The nodding frame of a robot's head turns between two posts on a turntable. This is the post on the motor's side. The datum is the nod axis: x along it toward the motor, y rearward, z up, in mm.

- Bearing: 27 outside, 4 wide, with a flange of 28.5 x 0.8 on the frame's side, seated at x 20.5. It carries up to 250 N radially.
- The frame's side wall is at x 19.
- The motor's horn, 20 across, comes in to x 26. The motor, its bracket and their screw heads take |y| below 14 from x 28 outward.
- The turntable's top is at z -43.5, with M3 inserts at x 25.5, y -40.5 and y 30.5. The post must be adjustable by 0.5 each way.
- A lug on the frame, 16 wide, between radii 26 and 37 and reaching x 25, hangs straight down when the head is level. The post must stop it 37 degrees toward the front and 11 toward the rear, with 130 N.
- Three a year.

Bearing and end stops share one plate, so that the stop's force has a short way to the turntable. The post is printed in PETG, lying on its inner face. The layers then run round the openings instead of across them.

The plate is 6.6 mm thick. One through bore of 26.96 mm grips the bearing by 0.04 mm and also lets the 20 mm horn in from behind; the bearing's flange sets its depth. The bore is machined after printing, because a print does not hold that fit.

Below it a curved window takes the lug, which reaches 4.5 mm into it. The window's two ends are the stops, and it clears the lug's inner and outer faces by at least 0.7 mm. The front column beside it is still 7.6 mm wide at its narrowest.

Two feet, 6 mm high, widen to 10 mm for the screws. Their 4 mm holes give an M3 screw the 0.5 mm of adjustment.

The model, in CadQuery:

```python
"""Drive post. It holds the bearing before the pitch servo's horn."""

import math
import cadquery as cq

NECK_Z = 126
LOOK_UP = 8  # the head stands so far above level
NOD_DOWN = 15
NOD_UP = 25
OVERTRAVEL = 4  # from the software's limit to the hard stop
LEAD = 0.4
BEARING_PRESS = 0.04
SERVO_T = 30
HORN_FACE = 19.5
YAW_SEAT_Z = 16
HUB_Z = YAW_SEAT_Z + SERVO_T / 2 + HORN_FACE
HUB_L = 25
TABLE_Z = HUB_Z + HUB_L
TABLE_T = 7
TABLE_TOP = TABLE_Z + TABLE_T
NECK_BEARING = (20, 27, 4)
NECK_FLANGE_T = 0.8
TRUNNION_SEAT = 6.3
HOUSING_R = 17.5
HOUSING_FACE = TRUNNION_SEAT - NECK_FLANGE_T  # from a horn's face
PITCH_HORN_X = 26
LUG_W = 16
LUG_R = (26, 37)
LUG_GAP = 0.7
POST_X, DRIVE_X, POST_T, DRIVE_T = -23, PITCH_HORN_X - HOUSING_FACE, 10, 6.6  # the inner faces of both posts, and how thick they are
POST_Y, POST_KNEE_Z, POST_EAR, POST_FOOT_H, POST_SET = (-36.5, 26.5), -22, 8, 6, 0.5  # a post can be set so far each way
POST_SCREWS = [(x, y) for x in (POST_X - POST_T / 2, DRIVE_X + POST_T / 2) for y in (POST_Y[0] - POST_EAR / 2, POST_Y[1] + POST_EAR / 2)]


def ring(diameter, angles):
    return [(diameter / 2 * math.cos(math.radians(a)), diameter / 2 * math.sin(math.radians(a))) for a in angles]


def tipped(points, angle):
    """Points (y, z) of the nodding frame, with the head so many degrees above level."""
    c, s = math.cos(math.radians(angle)), math.sin(math.radians(angle))
    return [(y * c + z * s, z * c - y * s) for y, z in points]


def post_outline(x, thickness):
    """Both posts of the pitch joint. The ends of the window are the stops."""
    foot, (front, rear), reach = TABLE_TOP - NECK_Z, POST_Y, 2 * LUG_R[1]
    step = foot + POST_FOOT_H
    plane = cq.Workplane("YZ", origin=(x, 0, 0))
    sweep = (
        plane.circle(math.hypot(LUG_W / 2, LUG_R[1]) + LUG_GAP)
        .circle(LUG_R[0] - LUG_GAP)
        .extrude(thickness)
    )
    window = (
        plane.polyline([
            *tipped([(-LUG_W / 2, 0), (-LUG_W / 2, -reach)], LOOK_UP + NOD_UP + OVERTRAVEL),
            *tipped([(LUG_W / 2, -reach), (LUG_W / 2, 0)], LOOK_UP - NOD_DOWN - OVERTRAVEL),
        ])
        .close()
        .extrude(thickness)
        .intersect(sweep)
        .edges("|X")
        .fillet(LUG_GAP)
    )
    return (
        plane.polyline([
            (front - POST_EAR, foot), (rear + POST_EAR, foot), (rear + POST_EAR, step), (rear, step), (rear, POST_KNEE_Z),
            *ring(2 * HOUSING_R - 1, (25, 140)),
            (front, POST_KNEE_Z), (front, step), (front - POST_EAR, step),
        ])
        .close()
        .extrude(thickness)
        .union(plane.circle(HOUSING_R).extrude(thickness))
        .cut(window)
    )


foot, back = TABLE_TOP - NECK_Z, DRIVE_X + DRIVE_T
floor = cq.Workplane("XY", origin=(0, 0, foot))

ears = (
    floor.pushPoints([((back + DRIVE_X + POST_T) / 2, y) for _, y in POST_SCREWS[2:]])
    .rect(DRIVE_X + POST_T - back, POST_EAR)
    .extrude(POST_FOOT_H)
)

# The bearing's seat, with a chamfer at the mouth
seat_r = (NECK_BEARING[1] - BEARING_PRESS) / 2
seat = (
    cq.Workplane("XY")
    .polyline([(DRIVE_X, 0), (DRIVE_X, seat_r + LEAD / 2), (DRIVE_X + LEAD / 2, seat_r), (back, seat_r), (back, 0)])
    .close()
    .revolve(360, (0, 0, 0), (1, 0, 0))
)

screws = floor.pushPoints(POST_SCREWS[2:]).circle((3 + 2 * POST_SET) / 2).extrude(POST_FOOT_H)

result = post_outline(DRIVE_X, DRIVE_T).union(ears).cut(seat).cut(screws)
```
